- Job: lets a hand crank a vacuum gate valve through ten turns, by a revolving handle or by gripping the part itself.
- Datum: outer face of the fixed bearing block, 76 mm across. Heights in mm, positive toward the hand.
- Driven hub, bronze: 27.96 mm diameter, from 5 to 16, with a flat 13 mm from the axis along its full length. Its end is open, with a greased thread inside that must stay clean.
- Lock nut round the hub's foot: 38 mm across flats, turns with the hub, reaches 4.5.
- Bought handle: 50.5 mm long, 16 mm across, 13 mm hexagon, M8 stud 16 mm long. Its tip may stand at most 110 mm from the datum.
- Torque: 3 N m either way.
- Must come off for service.
- One person carries the valve, so weight counts.
- Indoor air, below 60 °C, handled often.
- Quantity: 300 a year.

Three newton metres has to pass from a hand to a smooth hub with one flat. A radial M8 set screw bears on that flat and lets the knob come off. It is 20 mm long and ends 5.5 mm below the rim, where it cannot catch the hand.

The knob is turned from 6061-T6, drilled, tapped and black anodised. It weighs about 63 cm³ × 2.7 = 170 g; steel would weigh nearly 0.5 kg.

The disc is 77 mm across and 16.5 mm thick, so the handle's 16 mm stud is held over two diameters of thread and stays inside the underside. The handle stands 28 mm off centre, opposite the set screw so that their holes do not meet. There, full torque takes 3,000 / 28 = 107 N; at the rim it takes 78 N, and a straight knurl gives grip.

A 45 mm recess clears the lock nut's corners. The bore that takes the hub is blind, and its 2.5 mm floor covers the greased thread. The underside runs 2 mm off the block.

The model, in CadQuery:

```python
"""Knob. Z = 0 lies 125 mm below the brief's datum, so its heights are 125 more than the brief's."""

import cadquery as cq

KNOB_D = 77
KNOB_Z = 127
KNOB_TOP = 143.5
KNOB_EDGE = 0.8
KNURL_TEETH, KNURL_DEEP = 240, 0.25
SET_Z = 135.5
SET_MOUTH = 9.5
HANDLE_AT = 28
HANDLE_THREAD = 8
HUB_D = 28
HUB_Z = 130
HUB_TOP = 141
KNOB_RECESS = 45


def vee(depth):
    """One groove of a straight knurl."""
    corners = [(-depth, 0), (depth, -2 * depth), (depth, 2 * depth)]
    return cq.Workplane("XY").polyline(corners).close()


knob = (
    cq.Workplane("XY", origin=(0, 0, KNOB_Z))
    .circle(KNOB_D / 2)
    .extrude(KNOB_TOP - KNOB_Z)
    .edges("%CIRCLE")
    .chamfer(KNOB_EDGE)
)

# straight knurl
groove = vee(KNURL_DEEP).extrude(KNOB_TOP - KNOB_Z).val()
knurl = (
    cq.Workplane("XY", origin=(0, 0, KNOB_Z))
    .polarArray(KNOB_D / 2, 0, 360, KNURL_TEETH)
    .eachpoint(lambda loc: groove.moved(loc))
)
knob = knob.cut(knurl)

knob = (
    knob.copyWorkplane(cq.Workplane("YX", origin=(0, 0, KNOB_Z)))
    .pushPoints([(0, 0)])
    .cboreHole(HUB_D, KNOB_RECESS, HUB_Z - KNOB_Z, HUB_TOP - KNOB_Z)
)
knob = (
    knob.copyWorkplane(cq.Workplane("YZ", origin=(KNOB_D / 2, 0, 0)))
    .pushPoints([(0, SET_Z)])
    .cskHole(8, SET_MOUTH, 90, KNOB_D / 2)  # M8
)
knob = (
    knob.copyWorkplane(cq.Workplane("XY", origin=(0, 0, KNOB_TOP)))
    .pushPoints([(-HANDLE_AT, 0)])
    .hole(HANDLE_THREAD)
)

result = knob
```
